Three of these cut the grass under a robotic mower. Each swings freely on a disc that turns at 3,000 rpm. Datum: the pivot, 82 mm from the disc's axis.

- The pivot is a shoulder 5.5 mm across. It leaves a gap 1 mm high between the disc and the screw's head.
- The disc's underside is flat from 48 to 95 mm radius.
- The guard's wall stands at 114 mm radius.
- The cut must be at least 200 mm wide.
- On striking a stone, the blade must fold back out of the way.
- Wet grass, soil and sap. The owner replaces it, and should get two lives from each.
- 60,000 a year, without spares.

The tip reaches 28 mm beyond the pivot, which gives 2 x (82 + 28) = 220 mm of cut and keeps the corners 3.6 mm from the guard. Behind the pivot are 7 mm. Folded back, the whole blade lies under the flat of the disc.

Stainless 420 can be hardened to hold an edge and resists wet grass. The blank is a plain rectangle, 35 x 18 mm, stamped from 0.6 mm strip. It is then hardened, and both long edges are ground at 20 degrees. Turned over, the blade leads with its fresh edge.

The hole is 5.8 mm and the thickness leaves 0.4 mm in the gap, so it swings even with some dirt on it. At speed its 2.5 g pull with about 23 N. Across the hole that is under 4 MPa.

The part in build123d (millimetres):

```python
"""Blade."""

import math
from build123d import *

DRAFT = 1
SUB = Mode.SUBTRACT
BLADE_L = 35
BLADE_W = 18
BLADE_T = 0.6
BLADE_HEEL = 7
BLADE_BEVEL = 20
BLADE_HOLE = 5.8


def slope(degrees):
    return math.tan(math.radians(degrees))


def figure(*corners):
    clockwise = sum(a[0] * b[1] - b[0] * a[1] for a, b in zip(corners, corners[1:] + corners[:1])) < 0
    with BuildSketch() as sketch:
        Polygon(*(corners[::-1] if clockwise else corners), align=None)
    return sketch.sketch


def drafted(sketch, z0, z1, draft=DRAFT, on=Plane.XY):
    """The sketch (or several) extruded from z0 to z1, narrowing by the draft."""
    faces, rise = [f for s in (sketch if isinstance(sketch, list) else [sketch]) for f in s.faces()], (0, 0, abs(z1 - z0))
    solids = [Solid.extrude(f, rise) for f in faces]
    solids = [s.draft(s.faces().filter_by(lambda f: abs(f.normal_at().Z) < 0.5), Plane.XY, draft) for s in solids] if draft else solids
    return [on.offset(z0).location * (s if z1 > z0 else s.mirror(Plane.XY)) for s in solids]


def pad(sketch, z0, z1, draft=DRAFT, mode=Mode.ADD, on=Plane.XY):
    add(drafted(sketch, z0, z1, draft, on), mode=mode)


def cones(points, d, z0, z1, draft=DRAFT, on=Plane.XY):
    """Round posts from z0 to z1, d across at z1 and thicker toward z0 by the draft."""
    h, places = abs(z1 - z0), [on.location * Plane((p[0], p[1], z0), z_dir=(0, 0, z1 - z0)).location for p in points]
    return [at * (Solid.make_cone(d / 2 + h * slope(draft), d / 2, h) if draft else Solid.make_cylinder(d / 2, h)) for at in places]


def holes(points, d, z0, z1, draft=0, on=Plane.XY):
    add(cones(points, d, z0, z1, draft, on), mode=SUB)


land = BLADE_T / slope(BLADE_BEVEL)
with BuildPart() as blade:
    pad(figure((-BLADE_W / 2, 0), (BLADE_W / 2, 0), (BLADE_W / 2 - land, BLADE_T), (land - BLADE_W / 2, BLADE_T)), -BLADE_HEEL, BLADE_L - BLADE_HEEL, 0, on=Plane.YZ)
    holes([(0, 0)], BLADE_HOLE, 0, BLADE_T)

result = blade.part
```
